A robot's tilting head needs an outboard journal on the side away from its reducer, and the drive shaft of the next axis must pass through that journal with 17 N m at 4,600 rpm. Along the tilt axis, measured from the wrist's centre, the fixed neck ends in a flat face at 52 mm with a 110 mm bore; the head's support bearing (60 × 78 × 10) sits at 86 to 96 mm, and the shaft's two bearings (15 × 32 × 9) at 30 to 39 and 91 to 100 mm, while nearby gear teeth leave 27 mm of radius at the inner end. On this side the rest of the head stays beyond 86 mm along the axis, or beyond 82 mm from it. The reducer on the neck's far side carries the tilting moment and offers ten M10 threads through the neck on a 134 mm circle, at 30° steps with the two nearest the forearm missing; 400 a year.

Every seat lies on one axis, so the piece is turned from C45 bar and then drilled.

A 109.9 mm spigot, 4 mm long, centres it in the neck. A 154 mm flange bears on the neck's face. Ten long M10 screws pass through flange and neck into the reducer, so one set of screws clamps all three. Their heads are sunk 19 mm into the flange, with 11 mm of steel beneath, and stay clear of the tilting head.

Outside the flange, a 66 mm shoulder stops the support bearing's inner ring at 86 mm. The journal is 0.012 mm over 60 mm.

The shaft's bearings sit in tight 32 mm bores at both ends. Between them the bore narrows to 28 mm, which leaves a 2 mm shoulder for each. The inner end is a 44 mm boss, 5 mm inside the space that the gear teeth leave.

CAD program (build123d, mm):

```python
"""Trunnion."""

import math
from collections import namedtuple
from build123d import *

Seat = namedtuple("Seat", "plane d depth inner lead",
    defaults=(0, 0))  # round machined face, cleared depth above it; inner: the spigot left standing; lead: lead-in chamfer
Flat = namedtuple("Flat", "plane length width depth")  # oblong machined face
Holes = namedtuple("Holes", "plane spots d depth kind pitch", defaults=("drill", 0))  # kind: drill, jig (drilled under a jig), eased (mouth broken), tap, ream, bore or sink (flat floor)
Screws = namedtuple("Screws", "plane spots d length")  # the heads bear on the plane
Round = namedtuple("Round", "outside inside", defaults=((),))  # turned profiles, as (diameter, z)
Mitre = namedtuple("Mitre", "module teeth face front back hub bore key")  # front and back: from the cone's apex
Key = namedtuple("Key", "width length sunk")
Bearing = namedtuple("Bearing", "name bore outside width")
Reducer = namedtuple("Reducer", "name length body flange flange_z case_screws carrier race recess carrier_screws bore cranks plate bearing disc ratio kg")


def facing(normal, x_dir):
    return lambda x=0, y=0, z=0: Plane((x, y, z), x_dir, normal)


UP = facing((0, 0, 1), (1, 0, 0))
RIGHT = facing((0, -1, 0), (1, 0, 0))


def polar(r, angle):
    return r * math.cos(math.radians(angle)), r * math.sin(math.radians(angle))


def circle_of(d, count):
    return tuple(polar(d / 2, (k + 0.5) * 360 / count) for k in range(count))


def stepped(side, z, steps, lead):
    out = []
    for k, (d, end) in enumerate(steps):
        for near, at, way in ((k - 1, z, 1), (k + 1, end, -1)):
            rise = side * (d - steps[near][0]) / 2 if 0 <= near < len(steps) else lead
            c = 0 if rise <= 0.2 or not lead else rise if rise < lead + 0.4 else lead
            out += [(d - 2 * side * c, at), (d, at + way * c)][::way]
        z = end
    return tuple(p for p, q in zip(out, [None] + out) if q is None or math.dist(p, q) > 1e-6)


def shaft(z, *steps, lead=0.5):
    """An outside from z through steps (diameter, z of its end); every edge has a lead-in."""
    return stepped(1, z, steps, lead)


def bore(z, *steps, lead=0.5):
    return stepped(-1, z, steps, lead)


PITCH = {3: 0.5, 4: 0.7, 5: 0.8, 6: 1, 8: 1.25, 10: 1.5, 12: 1.75, 16: 2, 24: 3}
CLEAR = {3: 3.4, 4: 4.5, 5: 5.5, 6: 6.6, 8: 9, 10: 11, 12: 13.5, 16: 17.5, 24: 26}
PILOT_PLAY = 0.1  # for the large pilots, whose seats are milled
TIGHT = 0.012  # on a bearing's journal, and off its seat
CUTTER_R = 10  # corners of oblong faces
EDGE_BREAK = 0.5
KEY_5 = Key(5, 12, 3)
B6002 = Bearing("BEARING 6002", 15, 32, 9)
B6812 = Bearing("ball bearing 6812-2RS, 60 x 78 x 10", 60, 78, 10)
R4 = Reducer("hollow cycloidal reducer 56 to 1, 1900 N m", 90, 200, 238, (5, 40), (219, 16, 8), 152, 172, 118, (134, 12, 10), 55, 104, 26, 12, 15, 56, 19)
R5 = R4._replace(name="cycloidal reducer 56 to 1, 1900 N m", flange_z=(50, 70), case_screws=(219, 12, 8), kg=18)
SPIGOT_H = 4


def carrier_spots(r):
    return circle_of(*r.carrier_screws[:2])


SMALL_MITRE = Mitre(2, 20, 8, 15, 30, 25, 14, KEY_5)
HEAD_D = 156
HEAD_Y = 52
CHAMBER_D = 110
TRUNNION_SPOTS = tuple(p for p in carrier_spots(R5) if p[0] > -60)
SIDE_Y = 86
SIDE_FLOOR = 100
TRUNNION_SCREWS = Screws(RIGHT(0, -63), TRUNNION_SPOTS, 10, 130)
CROSS_BORE = bore(SMALL_MITRE.back, (B6002.outside - TIGHT, SMALL_MITRE.back + B6002.width), (28, SIDE_FLOOR - B6002.width), (B6002.outside - TIGHT, SIDE_FLOOR))
TRUNNION = Round(shaft(SMALL_MITRE.back, (44, HEAD_Y - SPIGOT_H), (CHAMBER_D - PILOT_PLAY, HEAD_Y), (HEAD_D - 2, SIDE_Y - 4), (66, SIDE_Y),
        (B6812.bore + TIGHT, SIDE_FLOOR)), CROSS_BORE)
TRUNNION_CUTS = [Holes(UP(z=SIDE_Y - 4), TRUNNION_SPOTS, CLEAR[10], SIDE_Y - 3 - HEAD_Y),
    Holes(UP(z=SIDE_Y - 4), TRUNNION_SPOTS, 17, SIDE_Y - 4 + TRUNNION_SCREWS.plane.origin.Y, "sink")]


def half_section(outside, inside=()):
    """The sketch that is revolved about Z."""
    inside = inside or ((0, outside[0][1]), (0, outside[-1][1]))
    corners = [(d / 2, z) for d, z in (*outside, *inside[::-1])]
    with BuildSketch(Plane.XZ) as sketch:
        Polygon(*dict.fromkeys(corners), align=None)
    return sketch.sketch


def turned(plane, outside, inside=()):
    """A body of revolution about the plane's normal."""
    with BuildPart() as part:
        revolve(half_section(outside, inside), Axis.Z)
    return part.part.moved(plane.location)


def tap_drill(holes):
    """Diameter and depth of the hole drilled before a tap, a reamer or a boring head."""
    pitch = holes.pitch or PITCH.get(holes.d, 0)
    return (round(holes.d - pitch + 0.01, 1), holes.depth + 2 * pitch) if holes.kind == "tap" else (round(holes.d) - (0.2 if holes.d < 13 else 0.5), holes.depth)


def places(plane, spots, *_):
    return [plane.location * Pos(*spot) for spot in spots]


def cutters(cut):
    """The room that a seat, flat or pattern of holes takes from a piece."""
    if isinstance(cut, Flat):
        with BuildPart() as part:
            with BuildSketch(cut.plane):
                RectangleRounded(cut.length, cut.width, CUTTER_R)
            extrude(amount=cut.depth)
        return [part.part]
    if isinstance(cut, Seat):
        outside, inside = ((cut.d, 0), (cut.d, cut.depth)), ((cut.inner, 0), (cut.inner, cut.depth))
        if is_spigot(cut):
            inside = (inside[0], (cut.inner, SPIGOT_H - cut.lead), (cut.inner - 4 * cut.lead, SPIGOT_H + cut.lead), (cut.inner - 4 * cut.lead, cut.depth))
        elif cut.lead:
            outside, inside = (outside[0], (cut.d, cut.depth - cut.lead), (cut.d + 2 * cut.lead + 0.2, cut.depth + 0.1)), (inside[0], (cut.inner, cut.depth + 0.1))
        return [turned(cut.plane, outside, inside)]
    profile = [(cut.d, -cut.depth), (cut.d, 0.5)]
    if cut.kind in ("tap", "ream", "bore"):
        d, depth = tap_drill(cut)
        profile = [(d, -depth), (d, -cut.depth), *profile]
    if cut.kind == "eased":
        profile = [profile[0], (cut.d, -EDGE_BREAK), (cut.d + 4 * EDGE_BREAK, EDGE_BREAK)]
    if cut.kind != "sink":
        profile = [(0, profile[0][1] - 0.3 * profile[0][0]), *profile]
    hole = turned(Plane.XY, profile)
    return [hole.moved(place) for place in places(*cut)]


def is_spigot(seat):
    return seat.inner % 1 != 0


def machine(cuts):
    """Takes the machined faces, then the holes, from the piece being built."""
    for drilled in (False, True):
        if rooms := [room for cut in cuts if isinstance(cut, Holes) == drilled for room in cutters(cut)]:
            add(rooms, mode=Mode.SUBTRACT)


with BuildPart() as trunnion:
    revolve(half_section(*TRUNNION), Axis.Z)
    machine(TRUNNION_CUTS)

result = trunnion.part
```
